- Floor and ends of a field rover's welded hull. 3 a year.
- Datum: middle of the underside, y toward the vehicle's rear, z up.
- Side plates are welded on, inner faces at x = ±201. Their lower outline is flat to y = ±350, climbs to y = ±421 at z = 71, then stands upright.
- M6 screws enter from outside, with no hand room behind: x = ±108, z = 93 at both ends; x = ±50, z = 107 at the rear.
- Four pillars are held by M5 screws from below at (±30, -54) and (±110, 131).
- A 13 kg battery, 181 wide, stands at y = 252 in a frame welded to the floor. Allow three times its weight.
- Two motor stands, 60 mm long, are welded on at x = ±153, y = -46. Each pushes or pulls with 333 N.
- Mud and dew outside; water that gets in must run out.

The floor has to carry the battery between two side plates and close the lower part of both ends. One 3 mm sheet of 5052, laser-cut and given four 45 degree bends, does this without a seam across the bottom. 5052 bends and welds well.

The battery at three times its weight bends a 200 mm strip over the 402 mm span to about 100 MPa, near half the sheet's yield. In straight driving both motor stands push the same way, and give about 70 MPa if their load spreads over 150 mm. Beside their welds the sheet softens to a yield of about 90 MPa, so the margin there is small. The battery's frame is welded on too, and 100 MPa would be too much beside its welds. But the battery is stiff and bears on its sides as the floor sags, so the strip gets 191 N x 110 mm / 300 mm3, about 70 MPa. That margin is small as well.

The ends rise to 118, so that the highest screws, at 107, sit 11 mm below the edge. Nobody can hold a nut behind the ends, so six 8.7 mm holes take pressed-in M6 nuts. The pillar screws get plain 5.5 mm holes. Four 6 mm drains, at (±140, ±330), let water out at either end. They lie about 60 mm inside the side plates, so a little stays there while the rover leans sideways.

The part in FreeCAD (millimetres):

```python
"""Pan."""

import math

import FreeCAD as App
import Part
from FreeCAD import Vector

HULL_X = 206
HULL_Y = 421
KNEE = 71
LIP = 118
PAN_T = 3
SIDE_T = 5
SKIN_R = 3
DRAINS = (280, 660)
DRAIN_D = 6
SKIRT_SCREWS = (50, 107)
BUMPER_H = 93
STAY_X = 108
PILLARS = [(-30, -54), (30, -54), (-110, 131), (110, 131)]
CLEAR = {2: 2.4, 2.5: 2.9, 3: 3.4, 4: 4.5, 5: 5.5, 6: 6.6, 8: 9}
CLINCH_HOLE = 8.7
Y = Vector(0, 1, 0)
Z = Vector(0, 0, 1)
SIDES = (-1, 1)


def corners(length, width):
    return [(i * length / 2, j * width / 2) for i in SIDES for j in SIDES]


def round_bends(shape, points, r):
    """Rounds the edges along X that pass through these (y, z) points, on both sides of the pan."""
    edges = [
        e for e in shape.Edges
        if any((e.CenterOfMass - Vector(0, j * y, z)).Length < 0.01 for y, z in points for j in SIDES)
    ]
    return shape.makeFillet(r, edges)


PAN_X = HULL_X - SIDE_T

half = [(HULL_Y - KNEE, 0), (HULL_Y, KNEE), (HULL_Y, LIP)]
miter = PAN_T * math.tan(math.radians(22.5))
inner = [(HULL_Y - KNEE - miter, PAN_T), (HULL_Y - PAN_T, KNEE + miter), (HULL_Y - PAN_T, LIP)]

# The section of the bent sheet, with sharp corners
right = half + inner[::-1]
left = [(-y, z) for y, z in inner + half[::-1]]
points = [Vector(-PAN_X, y, z) for y, z in right + left]
section = Part.Face(Part.makePolygon(points + points[:1]))
pan = section.extrude(Vector(2 * PAN_X, 0, 0))
pan = round_bends(pan, half[:2], SKIN_R + PAN_T)
pan = round_bends(pan, inner[:2], SKIN_R)

# Clinch nuts: the stays at both ends, the skirt at +Y only
holes = []
for i in SIDES:
    holes.append(Part.makeCylinder(CLINCH_HOLE / 2, 2 * HULL_Y + 2, Vector(i * STAY_X, -HULL_Y - 1, BUMPER_H), Y))
    holes.append(Part.makeCylinder(CLINCH_HOLE / 2, HULL_Y + 1, Vector(i * SKIRT_SCREWS[0], 0, SKIRT_SCREWS[1]), Y))

# Pillar screws and drains in the floor
for x, y in PILLARS:
    holes.append(Part.makeCylinder(CLEAR[5] / 2, PAN_T + 2, Vector(x, y, -1), Z))
for x, y in corners(*DRAINS):
    holes.append(Part.makeCylinder(DRAIN_D / 2, PAN_T + 2, Vector(x, y, -1), Z))

result = pan.cut(holes)
Part.show(result)
```
